Three tubes meet at each corner of a drone's landing frame. This fitting joins them at the front right and, turned round, at the rear left: 80 a year.

Datum: where the axes of cross tube and skid meet. x outboard, y toward the frame's middle, z up, mm.

- Cross tube: 20 diameter, runs through along x. A soft foot surrounds it from x 29 outward.
- Skid: 20 diameter, along y, starting at y 13.
- Guard tube: 25 diameter, parallel to the cross tube at y −23, z 60, starting at x −30 and running inboard.
- The tubes have 1 mm walls and 3.3 holes on top for 3.2 blind rivets (grip 3.5 to 5), at x 20, y 32 and x −42 respectively.
- The ground is at z −18. The feet give 5.5 before this fitting may touch; it may then take 175 N.
- The frame is lowered over a box whose side should lie at x −39. The fitting must steer it to within 15 of that.
- Wet grass, grit, 0 to 40 °C.

Three tubes on different axes, one of them 60 mm higher, would need a welded or many-sided machined fitting. Sintered in PA12 it is one piece, and black powder needs no paint.

A sleeve from x −17 to 27 holds the cross tube and stops short of the foot. A socket holds the skid up to y 48. A hollow elbow, bent at 28 mm radius, rises to the guard tube and grips it over 22 mm. The bores have 0.4 mm of play for print scatter, and lead-ins at their mouths.

Each tube gets one blind rivet from above. Flat seats put 2.8 mm of nylon and 1 mm of tube wall under its head, 3.8 mm together, within the rivet's grip.

The underside is cut flat at z −12.5, exactly where the ground arrives when the feet have given 5.5 mm. A round heel under the elbow shares that blow.

A fin on the socket reaches in to x −24, 15 mm from the box's proper place. Its underside slopes at 45°, so a misplaced box is pushed inward as the frame comes down.

The part in build123d (millimetres):

```python
"""Right corner. Front right and rear left: a sleeve on the cross tube, a socket for the skid and an elbow up to the guard tube."""

from build123d import *

SKID_Z = 18
SKID_D, SKID_WALL, RAIL_X = 20, 1, 184
FOOT_STROKE = 5.5  # how far the foam gives before anything hard meets the ground
GUARD_D, GUARD_RISE, GUARD_OUT, GUARD_BEND = 25, 60, 23, 28
CORNER_D, CORNER_SLEEVE, CORNER_SOCKET, CORNER_ELBOW = 30, (-17, 27), (13, 48), (30, 52)
CORNER_RIVETS, CORNER_FLAT, PRINT_PLAY = (20, 32, 42), 13, 0.4  # rivets along sleeve, socket and elbow
RIVET_HOLE = 3.3
RIVET_GRIP = 4
GUIDE_CATCH = 15
BOX_W = 290


def aim(at, way):
    """The place at a point whose z axis points along way."""
    return Plane(at, z_dir=way).location


def rod(d, start, end):
    way = Vector(end) - Vector(start)
    return Solid.make_cylinder(d / 2, way.length, Plane(start, z_dir=way))


def upright(d, x, y, z0, z1):
    return rod(d, (x, y, z0), (x, y, z1))


def outline(points, radius=0):
    """A polygon's face, looking up, with rounded corners."""
    turn = sum(a[0] * b[1] - a[1] * b[0] for a, b in zip(points, points[1:] + points[:1]))
    face = Face(Wire.make_polygon(points if turn > 0 else points[::-1]))
    return face.fillet_2d(radius, face.vertices()) if radius else face


def turned(profile):
    """A round piece from its half section (radius, height)."""
    with BuildPart() as piece:
        with BuildSketch(Plane.XZ):
            add(outline(profile))
        revolve(axis=Axis.Z)
    return piece.part


CORNER_SEATS = [(CORNER_RIVETS[0], 0, CORNER_FLAT), (0, CORNER_RIVETS[1], CORNER_FLAT), (-CORNER_RIVETS[2], -GUARD_OUT, GUARD_RISE + GUARD_D / 2 - SKID_WALL + RIVET_GRIP)]

hub, fin, sole = 2 * CORNER_FLAT + 1, BOX_W / 2 + GUIDE_CATCH - RAIL_X, FOOT_STROKE - SKID_Z
with BuildPart() as corner:
    with BuildLine(Plane.XZ.offset(GUARD_OUT)) as elbow:
        FilletPolyline((0, 0), (0, GUARD_RISE), (-CORNER_ELBOW[1], GUARD_RISE), radius=GUARD_BEND)
    with BuildSketch():
        with Locations((0, -GUARD_OUT)):
            Circle(CORNER_D / 2)
            Circle(GUARD_D / 2 - SKID_WALL, mode=Mode.SUBTRACT)
    sweep(path=elbow.line)
    heel = upright(CORNER_D, 0, -GUARD_OUT, sole, 0)
    add(heel.fillet(9, heel.edges().sort_by(Axis.Z)[:1]))
    add(rod(hub - 3, (0, -GUARD_OUT, 0), (0, 0, 0)))
    add(rod(hub, (0, 0, 0), (0, CORNER_SOCKET[1], 0)))
    add(rod(hub + 1, (CORNER_SLEEVE[0], 0, 0), (CORNER_SLEEVE[1], 0, 0)))
    with BuildSketch(Plane.XZ.offset(-CORNER_SOCKET[1])):  # a fin that steers the box to within GUIDE_CATCH of its place
        add(outline([(-6, -11), (fin, 7), (fin, 11), (-6, 11)]))
    extrude(amount=6)
    split(bisect_by=Plane.XY.offset(sole))
    for d, start, end in ((SKID_D, (CORNER_SLEEVE[1] + 1, 0, 0), (CORNER_SLEEVE[0], 0, 0)), (SKID_D, (0, CORNER_SOCKET[0], 0), (0, CORNER_SOCKET[1], 0)),
                          (GUARD_D, (-CORNER_ELBOW[0], -GUARD_OUT, GUARD_RISE), (-CORNER_ELBOW[1], -GUARD_OUT, GUARD_RISE))):
        r, way = (d + PRINT_PLAY) / 2, Vector(start) - Vector(end)
        add(aim(end, way) * turned([(0, 0), (r + 0.6, 0), (r, 0.6), (r, way.length), (0, way.length)]), mode=Mode.SUBTRACT)
    for x, y, z in CORNER_SEATS:
        add(upright(9, x, y, z - 2, z))
        add(upright(7.5, x, y, z, z + 3) + upright(RIVET_HOLE, x, y, z - 5, z + 1), mode=Mode.SUBTRACT)

result = corner.part
```
